Thrust on a motor's shaft must not push the front ball bearing back out of its seat. A plate behind the bearing holds it. Datum: the screw bosses' face, on the motor's axis.

- Bearing: outer ring 72 across, standing 0.15 above the bosses. The ring's land begins 60.2 across; its seal and everything inside must stay clear.
- Shaft collar, 44 across, passes through.
- Three M4 pan-head screws on an 81 circle, at 30°, 150° and 270°.
- Plate and screw heads together within 6 of the bosses; outside at most 110.
- Thrust: 450 N away from the seat.
- Dry, inside the motor; 6,000 a year.

A flat ring does the whole job, so it is blanked in one stroke from 2 mm S355, tumbled and zinc plated.

The bore is 63. It covers the bearing's outer ring by 4.5 mm all round, and stays clear of the seal and the shaft's collar. The outside is 94, which leaves 4.25 mm of steel beyond each 4.5 screw hole.

The bearing stands 0.15 proud, so the screws bend the plate down to their bosses and it presses on the ring like a stiff spring. The ring is thus clamped whatever its width tolerance, as long as it stays proud. Thrust brings 450 / 3 = 150 N to each screw, and perhaps three times that with prying, which is still little for an M4. With heads 3.1 high, the stack is 5.1 and fits the space.

The part in FreeCAD (millimetres):

```python
"""Bearing retainer."""

import FreeCAD as App
import Part
from FreeCAD import Vector
from math import cos, radians, sin

RETAINER_PCD, RETAINER_D, RETAINER_BORE, RETAINER_T = 81, 94, 63, 2
RETAINER_ANGLES = (30, 150, 270)


def polar(radius, angle):
    return radius * cos(radians(angle)), radius * sin(radians(angle))


RETAINER_HOLES = [polar(RETAINER_PCD / 2, a) for a in RETAINER_ANGLES]

# Its screws spring it over the outer ring, down to their bosses; it is flat here
retainer = Part.makeCylinder(RETAINER_D / 2, RETAINER_T)
retainer = retainer.cut(Part.makeCylinder(RETAINER_BORE / 2, RETAINER_T))
for x, y in RETAINER_HOLES:
    retainer = retainer.cut(Part.makeCylinder(4.5 / 2, RETAINER_T, Vector(x, y, 0)))

result = retainer
Part.show(result)
```
